- Closes the cell bay in the back of a toy robot and keeps three AA cells in place when it is dropped. 300,000 a year.
- Datum: middle of the opening's lower edge, x to the robot's left; depths are behind the body's seam.
- Opening: about 63 mm wide at the foot, 58 at the top, 53 high, with a ledge 1.7 mm under the skin. The skin to match is curved: about 34 mm deep at the foot, 35 at 25 mm up, 29 at the top.
- Cell axes at 11.4, 26.6 and 41.8 mm up, 23 mm deep; cells up to 14.5 mm in diameter.
- Top: two slots 7.2 mm wide at x = ±13, under a 2 mm rim.
- Below: a window 9.0 mm wide at x = 15.2, its sill 6.5 mm down, in a 2 mm wall whose inner face is 29.4 mm deep.
- A 2.6 mm screw, waisted to 1.9 mm, at x = -15.6, 4.5 mm down, on a seat 31.4 mm deep. It must stay with the door.
- Opened by adults only, with a screwdriver.

The door has to look like part of the back, so it is a 1.6 mm plate cut from the same curve, in ABS, injection moulded. Shallow grooves, 0.5 mm deep, carry the panel lines.

It hooks in at the top and swings shut. Two tongues 6 mm wide reach under the rim. At the foot a U-shaped spring, 8 mm wide with legs about 1.2 mm thick, snaps its barb behind the sill with 0.5 mm of hold. That only keeps the door shut while the screw is driven; the screw is what keeps a child out.

The screw goes through an ear 2 mm thick. Its hole is 2.05 mm, smaller than the 2.6 mm thread, so the screw cuts its way through once and then hangs by its waist.

Two ribs inside, at x = ±13, stop 30.45 mm deep. The largest cell reaches 30.25 mm, so the ribs leave it free but catch it in a fall.

The model, in CadQuery:

```python
"""Battery door, in the robot's frame: x to its left, y up, z forward from the seam, so depths are -z. The datum, the opening's lower edge, is at y = 66.8."""

import cadquery as cq
from math import hypot, radians, tan

WALL = 2.0
DRAFT, RIB_DRAFT = 1.0, 0.6
GROOVE_W, GROOVE_DEPTH = 0.5, 0.5  # panel lines: width at the seam, from which they widen by their draft
PLAY = 0.1
LENS_BACK = 3.3
SMALL, LARGE = 2, 2.6
PILOT_D = {SMALL: 1.6, LARGE: 2.05}
NECK_HEIGHT = 126.5
TORSO_ROWS = [
    (59.5, 38.4, 13.5, 28.5, 28.6, 32), (66.5, 43.6, 15.5, 33, 31.8, 35.6), (78, 43.4, 15.5, 33, 32.1, 36.1), (92, 42.2, 15, 32.8, 32.2, 36.3), (105, 40.2, 14.5, 32.6, 32, 35.8),
    (113, 37.2, 14, 32.2, 31, 34.3), (119, 34, 13, 31.2, 27.9, 30.7), (123.5, 30.4, 11.5, 27.6, 22.8, 25), (NECK_HEIGHT, 27, 9, 23.6, 16.5, 18.2),
]
CHEST_SECTIONS = 16
CELL_D = 14.3
CELL_PITCH = 15.2
CELL_DEPTH = 23
CELL_HEIGHTS = [93.4 + k * CELL_PITCH for k in (-1, 0, 1)]
BAY_BOTTOM = 70.2
DOOR = [(-31.4, 66.8, 2.5), (31.4, 66.8, 2.5), (30.2, 111, 30), (28.8, 119.8, 2), (-28.8, 119.8, 2), (-30.2, 111, 30)]
DOOR_BOTTOM, DOOR_TOP = DOOR[0][1], DOOR[3][1]
DOOR_T, DOOR_TABS = 1.6, (-13, 13)
DOOR_SCREW, EAR_SEAT, DOOR_EAR_T = (-15.6, 62.3), 31.4, 2
LATCH_X, LATCH_W, LATCH_SILL, LATCH_CATCH, LATCH_FOOT, LATCH_TIP = 15.2, 8, 60.4, 29.4, -19.5, -33.5


def both_sides(half):
    """A symmetric outline from its half at x >= 0."""
    return half + [(-x, *rest) for x, *rest in reversed(half) if x]


def inset(corners, by):
    """An anticlockwise outline of corners (x, y, radius) with every edge moved inward."""
    moved = []
    for before, (x, y, r), after in zip(corners[-1:] + corners[:-1], corners, corners[1:] + corners[:1]):
        a = cq.Vector(x - before[0], y - before[1]).normalized()
        b = cq.Vector(after[0] - x, after[1] - y).normalized()
        step = cq.Vector(-a.y - b.y, a.x + b.x) * (by / (1 + a.dot(b)))
        moved.append((x + step.x, y + step.y, r and max(r - by * (1 if a.cross(b).z > 0 else -1), 0.3)))
    return moved


def rounded_wire(corners):
    """A closed wire of lines and arcs round corners (x, y, z, radius) that lie in one plane."""
    points, count = [cq.Vector(*c[:3]) for c in corners], len(corners)
    sides = [points[(k + 1) % count] - points[k] for k in range(count)]
    turns = [sides[k - 1].getAngle(sides[k]) for k in range(count)]
    wanted = [c[3] * tan(turn / 2) for c, turn in zip(corners, turns)]
    room = [min(1, 0.94 * sides[k].Length / (wanted[k] + wanted[(k + 1) % count] + 1e-9)) for k in range(count)]
    backs = [wanted[k] * min(room[k - 1], room[k]) for k in range(count)]
    ends = [(p - sides[k - 1].normalized() * backs[k], p + sides[k].normalized() * backs[k]) for k, p in enumerate(points)]
    edges = []
    for k, (start, end) in enumerate(ends):
        if backs[k]:
            edges.append(cq.Edge.makeTangentArc(start, sides[k - 1], end))
        edges.append(cq.Edge.makeLine(end, ends[(k + 1) % count][0]))
    return cq.Wire.assembleEdges(edges)


def outline(corners, z=0):
    return rounded_wire([(x, y, z, r) for x, y, r in corners])


def slab(corners, z0, z1, draft=RIB_DRAFT):
    """A prism with its outline at z0, drafted toward z1; a negative draft widens it."""
    far = inset(corners, abs(z1 - z0) * tan(radians(draft)))
    return cq.Workplane(obj=cq.Solid.makeLoft([outline(corners, z0), outline(far, z1)], True))


def brick(x0, x1, y0, y1, z0, z1, draft=RIB_DRAFT):
    return slab([(x0, y0, 0), (x1, y0, 0), (x1, y1, 0), (x0, y1, 0)], z0, z1, draft)


def line_cutter(points, reach=45):
    """A drafted blade for a panel line through two points."""
    a, b = [cq.Vector(*p) for p in points]
    bank = (b - a).normalized().cross(cq.Vector(0, 0, GROOVE_W / 2))
    return slab([(p.x, p.y, 0) for p in (a + bank, b + bank, b - bank, a - bank)], 0, -reach, -RIB_DRAFT)


def eased(rows, count):
    """Rows at even steps on curves that pass through the given ones without overshoot."""
    steps = [hypot(b[0] - a[0], max(abs(v - u) for u, v in zip(a[1:], b[1:]))) for a, b in zip(rows, rows[1:])]
    rates = [[(v - u) / step for u, v in zip(a, b)] for a, b, step in zip(rows, rows[1:], steps)]
    slopes = [rates[0], *([2 * p * q / (p + q) if p * q > 0 else 0 for p, q in zip(a, b)] for a, b in zip(rates, rates[1:])), rates[-1]]
    even = []
    for i in range(count):
        run, k = i * sum(steps) / (count - 1), 0
        while k < len(steps) - 1 and run > steps[k]:
            run, k = run - steps[k], k + 1
        t, step = run / steps[k], steps[k]
        even.append([(1 - t) ** 2 * ((1 + 2 * t) * a + t * step * p) + t * t * ((3 - 2 * t) * b + (t - 1) * step * q) for a, b, p, q in zip(rows[k], rows[k + 1], slopes[k], slopes[k + 1])])
    return even


def chest(depth):
    """The rear half of the chest, that far under its skin: a chamfered skirt and the flowing part above the belt."""
    rows, lean, sections = [TORSO_ROWS[0], *eased(TORSO_ROWS[1:], CHEST_SECTIONS)], tan(radians(DRAFT)), []
    for k, (y, *sizes) in enumerate(rows):
        below, above = rows[k - 1 if k > 1 else k], rows[min(k + 1, len(rows) - 1)]
        way = 1 - 2 * k / (len(rows) - 1)
        lift = depth * (way if k != 1 else 0.4)
        slopes = [(b - a) / (above[0] - below[0]) for a, b in zip(below[1:], above[1:])]
        w, flank, x, z, centre = (size - share * depth * hypot(1, slope) + slope * lift for size, slope, share in zip(sizes, slopes, (1, 0.3, 0.85, 1, 1)))
        corners = both_sides([(w, 0, 0), (w - 0.08 * flank, flank, 6 - depth / 2), (x, z, 3.6 - depth / 2), (0, centre, 0.75 * x * x / (centre - z))])
        sections.append(rounded_wire([(x, y + lift + way * lean * z, -z, r) for x, z, r in corners]))
    skirt = cq.Workplane(obj=cq.Solid.makeLoft(sections[:2], True))
    return skirt.union(cq.Workplane(obj=cq.Solid.makeLoft(sections[1:])))


def latch_profile():
    """The door's U-shaped spring latch as corners (height, z, radius), with its barb behind the sill."""
    top, low, t, foot, tip = DOOR_BOTTOM + 0.6, LATCH_SILL + 0.2, 1.2, LATCH_FOOT, LATCH_TIP
    return [(top, tip, 0), (top - 0.6, foot, 2.2), (low + 1, foot, 2.2), (low + 0.1, 4 - LATCH_CATCH, 0), (low - 0.8, 0.6 - LATCH_CATCH, 0), (low - 0.8, 0.1 - LATCH_CATCH, 0), (low, 0.1 - LATCH_CATCH, 0),
            (low + 0.2, tip, 0.4), (low + t + 0.1, tip, 0.4), (low + t + 0.25, 4 - LATCH_CATCH, 0), (low + t + 0.85, foot - t, 1), (top - t - 0.55, foot - t, 1), (top - t - 0.1, tip, 0)]


def across_latch(corners):
    """A profile of corners (height, z, radius) over the latch's width, its sides drafted toward the foot."""
    start = LATCH_X - LATCH_W
    profile = rounded_wire([(start, y, z, r) for y, z, r in corners])
    prism = cq.Workplane("YZ", origin=(start, 0, 0)).add(profile).toPending().extrude(2 * LATCH_W)
    return prism.intersect(brick(LATCH_X - LATCH_W / 2, LATCH_X + LATCH_W / 2, LATCH_SILL - 5, BAY_BOTTOM, LATCH_TIP - 1.5, LATCH_FOOT + 1))


def tab_sides(x):
    return brick(x - 3, x + 3, DOOR_TOP - 2.2, DOOR_TOP + 2, -34, -21.4)


upper = [[(-24.5, 120.2), (-20.4, 102.7)], [(24.5, 120.2), (20.4, 102.7)], [(-20.6, 103), (20.6, 103)]]
lower = [[(-22.6, 66.4), (-17.2, 82.3)], [(22.6, 66.4), (17.2, 82.3)], [(-17.4, 82), (17.4, 82)]]

opening = slab(DOOR, -14, -45)
part = opening.intersect(chest(0)).cut(chest(DOOR_T))

grooves = line_cutter(upper[0])
for line in upper[1:] + lower:
    grooves = grooves.union(line_cutter(line))
part = part.cut(grooves.cut(chest(GROOVE_DEPTH)))

ear_bottom = DOOR_SCREW[1] - 3.7
ear = (
    cq.Workplane("XY", origin=(DOOR_SCREW[0], ear_bottom, -EAR_SEAT - DOOR_EAR_T))
    .box(8.8, DOOR_BOTTOM + 0.6 - ear_bottom, DOOR_EAR_T - 0.02, centered=(True, False, False))
    .edges("|Z")
    .fillet(1)
)
pilot = cq.Workplane("XY", origin=(*DOOR_SCREW, -40)).circle(PILOT_D[LARGE] / 2).extrude(15)
part = part.union(ear).cut(pilot)  # the screw cuts its way through once, and then hangs here by its waist
part = part.union(across_latch(latch_profile()))

mid_skin = chest(DOOR_T / 2)
# Ribs that keep the cells down
for x in DOOR_TABS:
    rib = brick(x - 0.5, x + 0.5, CELL_HEIGHTS[0] - 3, CELL_HEIGHTS[2] + 3, -CELL_DEPTH - CELL_D / 2 - 0.3, -40, -RIB_DRAFT)
    part = part.union(rib.intersect(mid_skin))

under_rim, tongue_back = chest(WALL + PLAY), chest(LENS_BACK + 0.2)
for x in DOOR_TABS:  # tongues under the rim
    root = tab_sides(x).intersect(opening).intersect(mid_skin)
    tongue = root.union(tab_sides(x).intersect(under_rim)).cut(tongue_back)
    part = part.union(tongue)

result = part
```
